Crates run in and out of a robot cell through openings in its end windows. Each opening needs a guard outside that covers the crate belt. Heights are from the floor, widths from the belt's centreline, lengths from the window.

- The belt is at 650 mm. Crates are 300 mm wide and 150 mm high.
- Brackets with M6 threads stand at −243 and +287 mm, facing outward, with screws at 748 mm high, 131 and 946 mm from the window. Side strips close the gap below 728 mm.
- The window's opening is 530 mm wide between those faces, and its top is at 945 mm.
- A sensor bracket begins 1,110 mm from the window.

The robots can come up to the window; keep arms at least 850 mm from it. Somebody may lean on the guard with 300 N. Hot washing warms it by 40 K. Fifty a year.

The guard is a U turned upside down, bent from one sheet, so there are no glued corners to crack or hold dirt. PET-G bends hot over a simple form, and fifty a year would not pay for a moulding tool. The inside radius is 12 mm.

The sheet is 8 mm thick. A 300 N push in mid-roof, carried by a strip 300 mm wide, gives 300 × 530 / 4 / 3,200 = 12 MPa. The inside is 530 mm wide, flush with the window's opening. The legs end at 730 mm, 2 mm above the side strips, so water runs out.

At 1,075 mm long it exceeds the 850 mm asked and stops short of the sensor. Its mouth is 295 mm high, though, more than the usual tables for arms cover. Head and shoulders fit in, and a shoulder 1,075 − 850 = 225 mm inside lets a hand reach the window. So the length alone doesn't keep people from the robots. The cell's designer is therefore asked for a light curtain straight outside the 530 × 295 mm mouth, which lets crates pass and stops the robots for anything else. If it detects 30 mm and the robots stand still within 0.5 s, it must be 1,600 × 0.5 + 8 × (30 − 14) = 928 mm from the window, and the guard puts it beyond 1,075. The crate sensor's reflector begins only 12 mm past the mouth, so the conveyor's designer is asked to move the sensor 100 mm outward, which leaves 112 mm for the curtain. Before the guard is made, a risk assessment must confirm the curtain and the length, and the robots mustn't run without the curtain.

Between the screws the plastic grows about 815 × 40 × 52 × 10⁻⁶ = 1.7 mm more than the steel. Holes of 8.5 mm for M6 screws allow that.

CAD program (OpenSCAD, mm):

```openscad
// Wide tunnel. x runs across from the guard's middle, which is at +22 mm from the belt's centreline;
// y runs along it from its middle, 538.5 mm from the window; z runs up from the floor.

$fn = 96;

TUNNEL_WALL = 8;
TUNNEL_HOLE = 8.5;
width = 546;
top = 953;
bottom = 730;
length = 1075;
TUNNEL_SCREW_RISE = 18;
TUNNEL_SCREW_END = 130;
TUNNEL_BEND = 12;  // inside radius
eps = 0.1;

half = width / 2;
screws = length / 2 - TUNNEL_SCREW_END;

// An upright section, drawn in x and z, with its two top corners rounded.
module arch(half, bottom, top, radius) {
    hull() {
        translate([-half, bottom])
            square([2 * half, top - radius - bottom]);
        for (s = [-1, 1])
            translate([s * (half - radius), top - radius])
                circle(radius);
    }
}

module folded() {
    difference() {
        arch(half, bottom, top, TUNNEL_BEND + TUNNEL_WALL);
        arch(half - TUNNEL_WALL, bottom - eps, top - TUNNEL_WALL, TUNNEL_BEND);
    }
}

difference() {
    rotate([90, 0, 0])
        linear_extrude(height = length, center = true)
            folded();

    for (s = [-1, 1])
        translate([0, s * screws, bottom + TUNNEL_SCREW_RISE])
            rotate([0, 90, 0])
                cylinder(d = TUNNEL_HOLE, h = width + 2 * eps, center = true);
}
```
